A plate across a prosthetic hand's palm carries motor and gears, and hands the drive screw's pull to the side walls. Datum: the screw's axis at the plate's front face; x forward, y toward the thumb, z toward the palm.
- Screw's bush 6 mm at y 0, z 0; layshaft's bush 4.5 mm at −8.45, 9.34; guide stem 3 mm at 0, 9; cable tube 6 mm at 19.5, 1.8.
- Motor in front: centre −21, 10.5; boss 7 mm; M2 threads 8.5 mm above and below.
- Frame in front: M2 threads at −5.5, −7.5 and 4.9, 10.3. It pulls forward with 420 N.
- Walls at y −32.4 and 23.8, with slots 2.8 mm deep, x −4.3 to 0, z −2 to 3.8. An M2 screw enters through the first wall at x −4.5, z 7.
- Bearing bridge behind, front face at x −11, with 6 mm seats 1 mm deep at −15.5, −3 and 4, 17.5; the second is a slot, 0.4 mm longer in line with the first.
- A slide passes at y 8.3 to 15.1, z 6 to 9.
- 20 a year.

The gears mesh only if motor, layshaft and screw keep their distances. So all their bores are made from the flat front in one set-up, in a plate milled from 6061.

The plate is 4 mm thick and ends in a tab of 1.8 mm at each wall. The tabs fit the 4.3 mm slots with 0.3 mm to spare, and bear on the front flanks when the frame pulls. The plate is then a beam 58 mm long between tabs. The thumb-side tab takes 241 N. Beside the frame, where the edge is hollowed out for the slide, 12.5 mm of height remains: 241 × 15 mm over 33 mm³ is about 110 MPa, well under 6061-T6's yield.

Two legs of 6 mm, milled from the same block, reach back 1 mm into the bridge's seats. Being one with the plate, they keep both ends of the shafts in line. They are tapped M2 for the bridge's screws. A small ear on the rear takes the screw through the wall.

CAD program (OpenSCAD, mm):

```openscad
/* Gear plate. The program's x, y, z are the brief's y, z, x, and the brief's datum lies at (6.5, 20, 27). */

$fn = 96;
eps = 0.01;

RUN = 0.04;
LEAD_IN = 0.3;
MODULE = 0.4;
PINION_TEETH = 13;
WHEEL_TEETH = 50;
SCREW_Y = 6.5;
SCREW_Z = 20;
MOTOR_Y = -14.5;
MOTOR_Z = 30.5;
MOTOR_BOSS_D = 7;
MOTOR_CIRCLE = 17;
GEARS_X = 16;
GEAR_PLATE_X = 23;
FRAME_X = 27;
LAY_BUSH_D = 4.5;
LEGS = [[-9, 17], [10.5, 37.5]];
LEG_D = 6;
GEAR_PLATE_SCREWS = [[1, 12.5], [11.4, 30.3]];
SIDE_SCREW_X = 22.5;
SIDE_SCREW_Z = 27;
WALL_PADS_Y = [-25.9, 30.3];
TAB_L = 1.8;
TAB_Z = [18.3, 22];
STEM_Z = 29;
STEM_D = 3;
SCREW_BUSH_D = 6;
FOOT_W = 16;
CONDUIT_AT = [26, 21.8];
CONDUIT_D = 6;
CAM_Z = 26;

function polar(r, angle) = r * [cos(angle), sin(angle)];
function heading(v) = atan2(v[1], v[0]);

MOTOR_AT = [MOTOR_Y, MOTOR_Z];
SCREW_AT = [SCREW_Y, SCREW_Z];
CENTRES = MODULE * (PINION_TEETH + WHEEL_TEETH) / 2;
LAY_AT = MOTOR_AT + polar(CENTRES, heading(SCREW_AT - MOTOR_AT) + acos(norm(SCREW_AT - MOTOR_AT) / 2 / CENTRES));
MOTOR_SCREWS = [for (way = [1, -1]) MOTOR_AT + [0, way * MOTOR_CIRCLE / 2]];
SIDE_PAD_Y = WALL_PADS_Y[0];

// The direction from a wheel's centre to the straight run that leaves it for the next wheel.
function run_angle(a, b) =
    let (step = [b[0] - a[0], b[1] - a[1]])
    heading(step) - acos(max(-1, min(1, (a[2] - b[2]) / norm(step))));

// An angle brought between -180 and 180.
function wrapped(angle) = (angle + 900) % 360 - 180;

// The outline drawn tight round circles [x, y, r], counter-clockwise; a negative r is a hollow.
module belt(wheels) {
    n = len(wheels);
    out = [for (i = [0 : n - 1]) run_angle(wheels[i], wheels[(i + 1) % n])];
    polygon([
        for (i = [0 : n - 1])
            let (
                w = wheels[i],
                start = out[(i + n - 1) % n],
                turn = wrapped(out[i] - start),
                steps = max(1, ceil(abs(turn) * $fn / 360))
            )
            for (k = [0 : steps])
                [w[0], w[1]] + polar(w[2], start + turn * k / steps)
    ]);
}

// A 45 degree countersink of diameter d at the origin, narrowing upwards.
module countersink(d) {
    translate([0, 0, -1])
        cylinder(h = d / 2 + 0.9, r1 = d / 2 + 1, r2 = 0.1);
}

// A reamed hole through the plate with a lead-in.
module reamed(at, d) {
    translate([at[0], at[1], GEAR_PLATE_X - eps])
        cylinder(h = FRAME_X - GEAR_PLATE_X + 2 * eps, d = d);
    translate([at[0], at[1], FRAME_X])
        mirror([0, 0, 1])
            countersink(round((d + 2 * LEAD_IN) * 10) / 10);
}

EAR_X = SIDE_SCREW_X - 2.5;

module ear_outline() {
    belt([for (p = [[1, -2], [5.5, -2], [5.5, 2], [1, 2]])
        [SIDE_PAD_Y + p[0], SIDE_SCREW_Z + p[1], 1]]);
}

// The slide passes through the hollow beside the frame.
module gear_plate_outline() {
    edge = SCREW_Y + FOOT_W / 2;
    left = WALL_PADS_Y[0];
    right = WALL_PADS_Y[1];
    low = TAB_Z[0];
    high = TAB_Z[1];
    r = 0.5;
    hollow = 1.6;
    belt([
        [MOTOR_Y, MOTOR_SCREWS[0][1] - 1.1, 4],
        [left + 1, SIDE_SCREW_Z + 2, 1],
        [left + r, SIDE_SCREW_Z - 1.2, r],
        [left - TAB_L + 0.2, high + hollow, -hollow],
        [left - TAB_L + r, high - r, r],
        [left - TAB_L + r, low + r, r],
        [GEAR_PLATE_SCREWS[0][0], GEAR_PLATE_SCREWS[0][1], 3.2],
        [edge - 4, 14, 4],
        [right + TAB_L - r, low + r, r],
        [right + TAB_L - r, high - r, r],
        [right + TAB_L - 0.6, high + hollow, -hollow],
        [right - 2.5, high + 3, 2],
        [CONDUIT_AT[0] - 1.5, high + 3, 2],
        [CONDUIT_AT[0] - 5.2, CAM_Z + 0.1, -hollow],
        [edge + hollow, CAM_Z + 0.1, -hollow],
        [edge - 4, LEGS[1][1], 4]
    ]);
}

module gear_plate_jig() {
    // countersunk screws
    for (p = concat(GEAR_PLATE_SCREWS, MOTOR_SCREWS))
        translate([p[0], p[1], GEAR_PLATE_X]) {
            translate([0, 0, -eps])
                cylinder(h = 5 + eps, d = 2.2);
            countersink(4.6);
        }
    // tapped holes in the legs
    for (p = LEGS)
        translate([p[0], p[1], GEARS_X - 1 - eps])
            cylinder(h = 8 + eps, d = 2);
    // tapped hole in the side
    translate([SIDE_PAD_Y - eps, SIDE_SCREW_Z, SIDE_SCREW_X])
        rotate([0, 90, 0])
            cylinder(h = 4.2 + eps, d = 2);
}

module gear_plate_bores() {
    reamed(MOTOR_AT, MOTOR_BOSS_D);               // the motor
    reamed(LAY_AT, LAY_BUSH_D);                   // the layshaft's bush
    reamed([SCREW_Y, STEM_Z], STEM_D + RUN);      // the stem
    reamed(SCREW_AT, SCREW_BUSH_D);               // the screw's bush
    reamed(CONDUIT_AT, CONDUIT_D + 0.1);          // the conduit
}

difference() {
    union() {
        translate([0, 0, GEAR_PLATE_X])
            linear_extrude(height = FRAME_X - GEAR_PLATE_X)
                gear_plate_outline();
        for (p = LEGS)
            translate([p[0], p[1], GEARS_X - 1])
                cylinder(h = GEAR_PLATE_X - GEARS_X + 1 + eps, d = LEG_D - RUN / 2);
        translate([0, 0, EAR_X])
            linear_extrude(height = GEAR_PLATE_X - EAR_X + eps)
                ear_outline();
    }
    gear_plate_bores();
    gear_plate_jig();
}
```
